One axle on each side of a tracked robot couples two toothed wheels. A climbing lever swings freely between them. Distances are from the robot's centre plane, in mm.

| Neighbour | Bore | From–to |
|---|---|---|
| Inner bearing | 6 | 18.5–29.3 |
| Outer bearing | 8 | 58–67.9 |
| First wheel | 8 | 68.2–97.8 |
| Lever's bearing | 6 | 98.2–109 |
| Second wheel | 6 | 109.2–136.3 |

- Each wheel has a closed slot for a 2 x 16 mm cross pin, centred 3 mm from its inner face.
- Everything outside the outer bearing slides on from the outer end; the second wheel must be held there and stay removable.
- The axle must not drift along its bearings.
- Torque: 1 N m. Bending: 150 N at 101 mm and 30 N at 124 mm, taken together.
- Dry and dusty; ten axles a year.

Bending governs. The worst section is the first wheel's cross hole, 71.2 mm from the centre plane. There the moment is 150 × 29.8 + 30 × 52.8 = 6,050 N mm. An 8 mm shaft less a 2 mm hole has a section modulus of about 28 mm³, so the stress is 216 MPa. C45 carries that; its yield is around 340 MPa.

The axle is turned from bar, 116.6 mm long, with running diameters 0.05 mm under the bores. It is 8 mm thick through the outer bearing and first wheel, and steps to 6 mm at 98 mm for the lever and second wheel, so all of them slide on from outside.

A 10 mm collar just inside the outer bearing stops outward drift. The step beside the inner bearing stops inward drift. Two 2.03 mm cross holes, reamed in a jig, take the pins. An M3 thread, 9 mm deep in the outer end, takes the screw that holds the second wheel, with a 9 mm washer under its head, which alone would slip into the 6 mm bore. The surface is blackened.

The model, in FreeCAD:

```python
"""Front axle. Turns the main front wheel and the flipper's rear wheel as one; the flipper swings on it between them."""

import FreeCAD as App
import Part
from FreeCAD import Vector

M3 = 3
RUN = 0.05
LEAD_IN = 0.3
TAB_LOW = 27
TRACK_W = 30
TRACK_Y, FLIPPER_TRACK_Y = 83, 124
SPROCKET_W, HUB_RECESS = TRACK_W - 0.4, 2.5
HULL_Y = 61
SHAFT_D = 6
BUSH_L = 10
DRIVE_PIN_HOLE = 2.03
DRIVE_PIN_SEAT = 3
CHEEK_T = 3
CHEEK_Y = HULL_Y - CHEEK_T
NOSE_SERVO_Y = 1.5
AXLE_D = 8


def stepped(start, *steps):
    """The outside (radius, z) of a turned piece: from z = start through steps (diameter, z of its end), both ends chamfered."""
    points, z = [], start
    for diameter, end in steps:
        points += [(diameter / 2, z), (diameter / 2, end)]
        z = end
    first, last = points[0][0], points[-1][0]
    head = [(first - LEAD_IN, start), (first, start + LEAD_IN)]
    tail = [(last, z - LEAD_IN), (last - LEAD_IN, z)]
    return head + points[1:-1] + tail


def turned(outside):
    """A round piece about Z with this outside (radius, z)."""
    low, high = outside[0][1], outside[-1][1]
    profile = [(0, low), *outside, (0, high), (0, low)]
    face = Part.Face(Part.makePolygon([Vector(r, 0, z) for r, z in profile]))
    return face.revolve(Vector(0, 0, 0), Vector(0, 0, 1), 360)


SPROCKET_Y = TRACK_Y - SPROCKET_W / 2
END_TAP = 9


def pin_holes(*wheels):
    """A shaft's cross holes, along y, for the wheels whose inner faces lie at these distances."""
    return [Part.makeCylinder(DRIVE_PIN_HOLE / 2, 2 * AXLE_D, Vector(0, -AXLE_D, y + DRIVE_PIN_SEAT), Vector(0, 1, 0)) for y in wheels]


FLIPPER_WHEEL_Y = FLIPPER_TRACK_Y - SPROCKET_W / 2
FLIPPER_WHEEL_END = FLIPPER_WHEEL_Y + SPROCKET_W - HUB_RECESS
RIB_Y = NOSE_SERVO_Y + TAB_LOW
FRONT_AXLE = stepped(RIB_Y - BUSH_L + 1, (SHAFT_D - RUN, RIB_Y + 1.2), (AXLE_D - RUN, CHEEK_Y - 3), (AXLE_D + 2, CHEEK_Y - 0.3), (AXLE_D - RUN, SPROCKET_Y + SPROCKET_W + 0.2), (SHAFT_D - RUN, FLIPPER_WHEEL_END - 0.2))

end = FRONT_AXLE[-1][1]
axle = turned(FRONT_AXLE)
for hole in pin_holes(SPROCKET_Y, FLIPPER_WHEEL_Y):
    axle = axle.cut(hole)
axle = axle.cut(Part.makeCylinder(M3 / 2, END_TAP, Vector(0, 0, end - END_TAP)))

result = axle
Part.show(result)
```
